The pinion on a servo's motor shaft starts the gear train. The shaft's end is knurled to 1.04 mm, from 1.2 to 3.2 mm above the motor's mounting face. The pinion must hold on that knurl without a key or screw.

It drives a steel wheel of 56 teeth, module 0.3, shift -0.65, 20 degrees, on an axis 9.6 mm away, between 1.5 and 2.5 mm above the same face. The motor is fitted with its pinion already on, and the pinion has to pass up through a 4 mm hole. A fixed bush begins 4.0 mm above the face.

Peak torque is 12.9 mN m, for a second or two when the horn is jammed; free speed is 27,000 rpm. Greased, 4,000 a year.

With 64 teeth to the centre distance and 56 on the wheel, 8 are left. So few teeth would be undercut, so they are shifted +0.65 to match the wheel. The tip circle is 3.25 mm, which passes the 4 mm hole with 0.37 mm a side.

The load is light: 12.9 mN m / 1.2 mm is 11 N at the teeth. Brass carries that, needs no hardening, and is soft enough for the shaft's knurl to bite. It is turned and drilled from rod, then hobbed.

The bore is 1.0 mm, held between 1.00 and 1.02, so it always stays under the 1.04 mm knurl. Between bore and tooth roots 0.52 mm of metal takes the press. The pinion is 2 mm long, the knurl's full length, and overlaps the wheel by 0.3 mm below and 0.7 mm above. A small chamfer at the lower mouth starts it on the shaft.

The part in build123d (millimetres):

```python
"""Motor pinion. Its lower end is z = 0, and stands 1.2 mm above the motor's mounting face."""

import math
from collections import namedtuple
from build123d import *

EDGE = 0.1
Gear = namedtuple("Gear", "module teeth shift tip_d")
FINE = 0.3
PRESSURE_ANGLE, BACKLASH = 20, 0.015  # the backlash comes off each gear of a mesh, and leaves room for the steel wheel to warp in its quench
MOTOR_PINION = Gear(FINE, 8, 0.65, 3.25)
Z_MOTOR_PINION = (14.2, 16.2)  # lower and upper end, above the servo's bottom; the motor's mounting face lies at 13
MOTOR_SHAFT_D = 1
UP = (0, 0, 1)


def polar(radius, degrees):
    return radius * math.cos(math.radians(degrees)), radius * math.sin(math.radians(degrees))


def height(span):
    return span[1] - span[0]


def turned(points):
    """Half section of a round piece, from (radius, z) corners."""
    with BuildSketch(Plane.XZ) as section:
        with BuildLine():
            Polyline(*points, close=True)
        make_face()
    return section.sketch


def tooth_gaps(gear, backlash=BACKLASH):
    """The spaces between involute teeth, with round roots. One tooth points along +x."""
    angle, pitch_r = math.radians(PRESSURE_ANGLE), gear.module * gear.teeth / 2
    base_r, root_r = pitch_r * math.cos(angle), pitch_r - gear.module * (1.25 - gear.shift)
    form_r = math.hypot(base_r, max(0, pitch_r * math.sin(angle) - gear.module * (1 - gear.shift) / math.sin(angle)))
    outer_r = gear.tip_d / 2 + 0.01
    thickness = gear.module * (math.pi / 2 + 2 * gear.shift * math.tan(angle)) - backlash

    def flank(radius, side):
        roll = math.acos(base_r / radius)
        half_tooth = thickness / (2 * pitch_r) + math.tan(angle) - angle - math.tan(roll) + roll
        return polar(radius, side * (180 / gear.teeth - math.degrees(half_tooth)))

    with BuildSketch() as gap:
        with BuildLine():
            for side in (-1, 1):
                ThreePointArc(*(flank(form_r + share * (outer_r - form_r), side) for share in (0, 0.4, 1)))
            ThreePointArc(flank(form_r, -1), (root_r, 0), flank(form_r, 1))
            ThreePointArc(flank(outer_r, -1), (outer_r, 0), flank(outer_r, 1))
        make_face()
    with BuildSketch() as gaps:
        with PolarLocations(0, gear.teeth, 180 / gear.teeth):
            add(gap.sketch)
    return gaps.sketch


def barrel(diameter, length, edge=EDGE):
    """Outside of a plain round with both edges broken, upward from z = 0."""
    return [(diameter / 2 - edge, 0), (diameter / 2, edge), (diameter / 2, length - edge), (diameter / 2 - edge, length)]


def bore(diameter, length, lower=0, upper=0):
    """Inside of a ring, downward from its top, with a chamfer at either mouth."""
    r = diameter / 2
    return [*([(r + upper, length)] if upper else []), (r, length - upper), (r, lower), *([(r + lower, 0)] if lower else [])]


def toothed(gear, section, width):
    """A turned blank with teeth from z = 0 up."""
    with BuildPart() as part:
        revolve(turned(section), Axis.Z)
        extrude(tooth_gaps(gear), width, dir=UP, mode=Mode.SUBTRACT)
    return part.part


length = height(Z_MOTOR_PINION)

result = toothed(MOTOR_PINION, [*barrel(MOTOR_PINION.tip_d, length), *bore(MOTOR_SHAFT_D, length, lower=EDGE)], length)
```
